The soft face of a vacuum gripper must hold flat screens that pull 93 N along it, with a safety factor of 1.5, at -300 mbar and an assumed friction of 0.5. It covers a metal face 130 mm wide from x=174.5 to the tip at x=550, divided into four 90 mm zones from x=177.5; one air hole will be drilled beneath each opening. Screw heads in 6.3 mm countersinks at y=±51 from the middle, 2 mm past each zone end, must stay covered, as they leak. The robot presses with 62 N at most, up to 14 mm of thickness is free, and 300 are fitted to new grippers each year.

The load asks for 93 × 1.5 / 0.5 = 279 N, so about 9,300 mm² of opening. Fifty-two slots of 27 × 7 mm give 9,280 mm². Small slots mean that an uncovered one costs little.

Each zone has five slots in the middle row and four in each outer row, 18 mm apart. With the rows staggered, a fifth in the outer rows would reach the leaking screw heads. That leaves 11 mm of foam between neighbours and 9.5 mm at the long edges.

The pad is 373 × 128 × 10 mm in soft EPDM gripping foam. At half thickness it resists with about 6 kPa × 38,500 mm² = 231 N, less than the vacuum's 278 N. The vacuum therefore closes it after a light touch.

A steel-rule die cuts outline and slots in one stroke, which keeps a wearing part cheap.

The part in build123d (millimetres):

```python
"""Suction pad."""

from build123d import *

ZONES, ZONE_L, ZONE_X0 = 4, 90, 177.5
BORDERS = [ZONE_X0 + k * ZONE_L for k in range(ZONES + 1)]
PAD_X0, PAD_X1, PAD_W, PAD_T = 174.5, 547.5, 128, 10
PAD_X = (PAD_X0 + PAD_X1) / 2
SLOT_L, SLOT_W, SLOT_PITCH, ROW_PITCH = 27, 7, 18, 41
STAGGER = SLOT_PITCH / 3
ROWS = [(0, 5, 0), (-ROW_PITCH, 4, STAGGER), (ROW_PITCH, 4, 2 * STAGGER)]  # Y, slots in a zone, shift
SLOTS = [(x + SLOT_PITCH / 2 + shift + k * SLOT_PITCH, y) for y, count, shift in ROWS for x in BORDERS[:-1] for k in range(count)]


def suction_pattern(length):
    """Width and slots are the same in the pad and in the adhesive film that holds it on the metal face: they are laminated, cut in one stroke and changed as one."""
    with BuildSketch() as pattern:
        with Locations((PAD_X, 0)):
            Rectangle(length, PAD_W)
        with Locations(*SLOTS):
            SlotOverall(SLOT_L, SLOT_W, rotation=90, mode=Mode.SUBTRACT)
    return pattern.sketch


with BuildPart() as pad:
    with BuildSketch():
        add(suction_pattern(PAD_X1 - PAD_X0))
    extrude(amount=PAD_T)

result = pad.part
```
